This is the outer insulation layer over a furnace chamber at up to 1,700 °C; it lies on a 50 mm hot-face board of similar conductivity, 374 mm wide, and has steel straps 50 mm above that board, where it is about 200 °C by estimate. Measured from the front of the furnace's case, behind the door, the hot-face board runs from 110 to 465 mm; the side and rear boards end level with its top, the space between the steel side walls is 554 mm wide, and it runs from a front frame's shoulder at 85 mm to a rear wall at 515 mm. Eight U-shaped heating elements, with 12 mm legs 36 mm apart front to rear, hang 127 mm either side of the middle, centred at 154.5, 226.5, 298.5 and 370.5 mm; they are replaced from above, and each rests about 5 N on a 40 x 66 mm cap, whose fibre plug, 15 mm wide, goes down through both boards and fills the room between the legs. Three 8 mm hangers pass on the middle line at 162.5, 262.5 and 362.5 mm; 60 sets a year.

Heat and the removal of elements shape this board. If the temperature fell evenly through both layers, its underside would be at (1,700 + 200) / 2 = 950 °C. Fibre conducts better when hot, so the true figure is higher, and gaps round the elements add to it. I choose 1600 grade fibre board, routed from 50 mm stock.

It is one piece, 554 x 430 mm, so it covers the joints between the hot-face board and the boards round it. Its front edge lies 25 mm ahead of the hot-face board's, which puts a step in the joint with the front frame.

An element's U must come up through the board, so two round holes would trap it. Each gets a slot of 16 x 52 mm, with 2 mm of room round the legs. That leaves 20 mm of board between neighbouring slots, and the caps overlap each slot by 7 mm at the ends and 12 mm at the sides. The hangers have 9 mm holes.

The model, in OpenSCAD:

```openscad
// Roof backing.

$fn = 96;

CLEAR = 9;  // M8, ISO 273 medium
CH_W = 254;
CH_L = 305;
CH_Y = 110;
BOARD = 50;
SIDE_BOARD = 60;
OUTER_BOARD = 40;
HOT_X = CH_W / 2 + SIDE_BOARD;
LINING_X = HOT_X + BOARD + OUTER_BOARD;
CH_BACK = CH_Y + CH_L;
LINING_BACK = CH_BACK + 2 * BOARD;
STAGGER = 25;  // the backing boards lap the front frame, so that no joint runs straight through the lining
BACKING_Y = CH_Y - STAGGER;
HANGERS = [for (k = [-1:1]) [0, CH_Y + CH_L / 2 + k * 100]];
COLD_D = 12;
LEG_PITCH = 36;
ELEMENT_YS = [for (k = [0:3]) CH_Y + CH_L / 2 + (2 * k - 3) * LEG_PITCH];
ELEMENTS = [for (s = [-1, 1], y = ELEMENT_YS) [s * CH_W / 2, y]];
PASSAGE_D = COLD_D + 4;  // the legs hang free in roof, plug and cap
eps = 0.1;

module element_slots() {
    for (p = ELEMENTS)
        translate(p)
            hull()
                for (s = [-1, 1])
                    translate([0, s * LEG_PITCH / 2])
                        circle(d = PASSAGE_D);
}

module hanger_holes() {
    for (p = HANGERS)
        translate(p)
            circle(d = CLEAR);
}

difference() {
    translate([-LINING_X, BACKING_Y, 0])
        cube([2 * LINING_X, LINING_BACK - BACKING_Y, BOARD]);
    translate([0, 0, -eps])
        linear_extrude(height = BOARD + 2 * eps) {
            element_slots();
            hanger_holes();
        }
}
```
